- Hangs a camera head under a drone's nose, lets it tilt 90° from ahead to down, and hides the linkage from the front.
- Datum: tilt axis at the aircraft's centre; x left, y rearward, z up.
- Head: 19 wide, with 4.6 trunnions that end at x = 11.9 and x = -16.7. Its top is at z = 9.2, and its upper rear edge rises to 9.9 as it tilts.
- Left, from x = 12.1: a crank of radius 6.1, and a pushrod that runs rearward above the axis, out to x = 15.9.
- Right, beyond x = -12: a spring 5.7 across, its leg rising rearward to z = 5.7.
- Above: the nose's flat floor at z = 11.5, with bosses for 1.4 screws at (±20.8, 6.4), driven from below.
- Behind: the hull's wall at y = 16. A separate yoke, backed by it, will keep the trunnions from moving rearward.
- The bracket goes on from the front, over a head already hooked to its rod.
- Load: head under 6 g, 0.5 N in a hard landing.
- One per aircraft, 100,000 a year.

Since the bracket slides on from the front, everything inside it must be open to the rear. That also suits the mould, which opens fore and aft. The load is tiny, so ABS with 1.2 walls will do. Only the pods' soles are thicker, up to 2.7, which keeps their rear rims blunt but may leave sink marks underneath.

Two oval pods, 17 high and 21 long, start at x = ±10, 0.5 clear of the head. They are hollow, with crank and rod in the left one and the spring in the right. Each inner wall has a slot that ends in a 4.8 half round for the trunnion. The slots flare 3.5° a side toward the rear, so the trunnions find their way in and the mould faces shut cleanly.

Pylons lift the pods to a bridge about 1.3 thick that lies against the nose's floor. Its ears carry the two 1.6 screw holes; these run across the mould's opening, so one slide forms them. The pods end 3.6 short of the hull, which leaves a way for the rod and the yoke. Their front walls, about 1.3 thick, run on whole. An oval eye of 3.3 x 4.8 in each would go right through, and the left one would show the crank and the rod's end, which the bracket has to hide.

The model, in build123d:

```python
"""Camera bracket."""

import math
from functools import cache
from build123d import *

WALL = 1.2
DRAFT = 1
FINE_DRAFT = 0.6                    # ribs, bosses and slides
SHUT_DRAFT = 3.5                    # edges along which the halves of a mould shut
PLAY = 0.2
CLEAR_D = 1.6
HULL_FRONT = -47
SHELF_Z = 32.8
TILT_AT = (0, -63, 21.3)
TRUNNION_D = 4.6
POD_X, POD_R, POD_EDGE, POD_CROWN = (10, 18.4), 8.5, 2.6, 250          # the last is the radius of its outer face, in plan
POD_END, POD_HANDLES = 12.4, ((-4.2, 5), (9, 5.5))     # it stands off the hull; y and z of the handles of its front and rear curves
POD_SOLE = 0.8                      # the hollow's depth below the axis, as a share of that above it; being shallower there keeps its rim blunt
POD_BACK = HULL_FRONT - TILT_AT[1] - 0.1
POD_TOP = SHELF_Z - TILT_AT[2]
PYLON_Y = 3.2
EAR_SCREWS, EAR_T = (20.8, -56.6), 1.3


def tan(degrees):
    return math.tan(math.radians(degrees))


def both(half):
    """A whole outline from its half at positive x, which runs from front to back."""
    return list(half) + [(-p[0], *p[1:]) for p in reversed(half) if p[0]]


def sides(x, *rest):
    return [(x, *rest), (-x, *rest)]


def rect(x0, x1, y0, y1, r=0):
    return [(x0, y0, r), (x1, y0, r), (x1, y1, r), (x0, y1, r)]


def outline(points, z=0, inset=0):
    """A closed wire at height z through corners (x, y, radius), listed anticlockwise, drawn in by inset."""
    corners, arcs = [Vector(p[0], p[1], z) for p in points], []
    for k, corner in enumerate(corners):
        a, b = (corner - corners[k - 1]).normalized(), (corners[(k + 1) % len(corners)] - corner).normalized()
        inward = Vector(-a.Y - b.Y, a.X + b.X) / (1 + a.dot(b))
        corner, turn = corner + inward * inset, math.atan2(a.cross(b).Z, a.dot(b))
        if len(points[k]) > 2 and points[k][2]:
            way = math.copysign(1, turn)
            r = max(points[k][2] - way * inset, 0.3)
            run = r * math.tan(abs(turn) / 2)
            arcs.append((corner - a * run, corner + (inward - inward.normalized()) * (way * r), corner + b * run))
        else:
            arcs.append((corner,))
    edges = []
    for arc, following in zip(arcs, arcs[1:] + arcs[:1]):
        edges += [Edge.make_three_point_arc(*arc)] if len(arc) == 3 else []
        edges.append(Edge.make_line(arc[-1], following[0]))
    return Wire(edges)


def stepped(points, levels):
    """A body through one outline at several levels (z, inset)."""
    return Solid.make_loft([outline(points, z, inset) for z, inset in levels], ruled=True)


def drafted(points, z0, z1, angle=DRAFT, inset=0):
    """An outline drawn from z0 to z1, narrowing by its draft."""
    if not angle:
        return Solid.extrude(Face(outline(points, z0, inset)), (0, 0, z1 - z0))
    return stepped(points, [(z0, inset), (z1, inset + abs(z1 - z0) * tan(angle))])


def post(at, d, z0, z1, angle=FINE_DRAFT):
    """A boss, pin or cored hole, of diameter d at z1, that widens toward z0."""
    h = abs(z1 - z0)
    base = Plane((*at, z0), x_dir=(1, 0, 0), z_dir=(0, 0, z1 - z0))
    return Solid.make_cone(d / 2 + h * tan(angle), d / 2, h, base) if angle else Solid.make_cylinder(d / 2, h, base)


def across(points, x0, x1):
    """An outline in y and z, drawn along x."""
    return Plane.YZ * drafted(points, x0, x1, 0)


def along(points, y0, y1, angle=0, inset=0):
    """An outline in x and z, drawn along y."""
    return Plane.XZ * drafted(points, -y0, -y1, angle, inset)


def pair(solid):
    return [solid, solid.mirror(Plane.YZ)]


def pod_curves(wall=0):
    """The pod's upper outline in y and z: from its highest point to its nose, and to its tail."""
    r = POD_R - wall
    return [[(PYLON_Y, r), (y + 0.6 * wall, r - 0.1 * wall), (tip + wall, z - 0.6 * wall), (tip + wall, 0)] for tip, (y, z) in zip((-POD_R, POD_END), POD_HANDLES)]


@cache
def pod():
    """The left pod, round at both ends."""
    (x0, x1), lean = POD_X, 20 * tan(FINE_DRAFT)
    with BuildPart() as shape:
        with BuildSketch(Plane.YZ):
            with BuildLine():
                for curve in pod_curves():
                    Bezier(*curve)
                    Bezier(*[(y, -z) for y, z in curve])
            make_face()
        extrude(amount=x1 + 1, dir=(1, 0, 0))
        add(Solid.make_cylinder(POD_CROWN, 40, Plane((x1 - POD_CROWN, PYLON_Y, -20), x_dir=(-1, 0, 0), z_dir=(0, 0, 1))), mode=Mode.INTERSECT)
        fillet(shape.faces().sort_by(Axis.X)[-1].edges(), POD_EDGE)
        add(drafted([(x0, PYLON_Y), (x0 + lean, PYLON_Y - 20), (30, PYLON_Y - 20), (30, PYLON_Y + 20), (x0 + lean, PYLON_Y + 20)], -20, 20, 0), mode=Mode.INTERSECT)
    return shape.part


@cache
def pod_hollow(wall=WALL):
    """It is open to the rear."""
    nose, back, (x0, x1) = pod_curves(wall + 0.1)[0], POD_BACK + 2, POD_X
    sole, flare = [(y, -z * POD_SOLE) for y, z in nose], (back - PYLON_Y) * tan(DRAFT)
    with BuildPart() as shape:
        with BuildSketch(Plane.YZ):
            with BuildLine():
                Bezier(*nose)
                Bezier(*sole)
                Polyline(nose[0], (back, nose[0][1] + flare), (back, sole[0][1] - flare), sole[0])
            make_face()
        extrude(amount=x1 + 1, dir=(1, 0, 0))
        add(drafted([(x0 + wall + 0.25, -10), (x1 - wall - 0.3, -10), (x1 - wall, back), (x0 + wall - 0.05, back)], -20, 20, 0), mode=Mode.INTERSECT)
        fillet(shape.faces().sort_by(Axis.X)[-1].edges().sort_by(Axis.Y)[:-1], POD_EDGE - wall)
    return shape.part


def slot_half(y):
    return TRUNNION_D / 2 + PLAY / 2 + y * tan(SHUT_DRAFT)


def trunnion_slots():
    """Through both pods' inner walls: the trunnions slide home in them."""
    x, back = POD_X[0] + 2, POD_BACK + 2
    return [Plane.YZ * post((0, 0), 2 * slot_half(0), -x, x, 0), across([(0, -slot_half(0)), (back, -slot_half(back)), (back, slot_half(back)), (0, slot_half(0))], -x, x)]


def pod_rooms():
    """The hollows of both pods and their pylons."""
    pylon = along(rect(POD_X[0] + WALL + 0.2, POD_X[1] - 1.7 - WALL, 3, POD_TOP - WALL), POD_BACK + 2, PYLON_Y + WALL, FINE_DRAFT)
    return [*pair(pod_hollow()), *pair(pylon), *trunnion_slots()]


@cache
def make_camera_bracket():
    ear_x, ear_y, neck = EAR_SCREWS[0], EAR_SCREWS[1] - TILT_AT[1], POD_X[1] - 1.7
    lean = (POD_BACK - PYLON_Y) * tan(FINE_DRAFT)
    with BuildPart() as bracket:
        add(pair(pod()))
        add(pair(along(rect(POD_X[0] + 0.1, neck, POD_R - 1.1, POD_TOP - 0.5), PYLON_Y, POD_BACK, FINE_DRAFT)))
        # The bridge, with an ear at each side
        with BuildPart(mode=Mode.PRIVATE) as bridge:
            add(drafted(both([(ear_x + 2.5, PYLON_Y), (ear_x + 2.4, ear_y + 2.6, 1.5), (neck + 0.1, ear_y + 2.6), (neck, POD_BACK)]), 0, 20, 0))
            under = POD_TOP - EAR_T - 0.08
            add(across([(PYLON_Y, under), (POD_BACK, under + lean), (POD_BACK, POD_TOP - lean), (PYLON_Y, POD_TOP)], -30, 30), mode=Mode.INTERSECT)
        add(bridge.part)
        for room in pod_rooms():
            add(room, mode=Mode.SUBTRACT)
        add([post(at, CLEAR_D, POD_TOP - 3, POD_TOP + 1, 0) for at in sides(ear_x, ear_y)], mode=Mode.SUBTRACT)
    return bracket.part


result = make_camera_bracket()
```
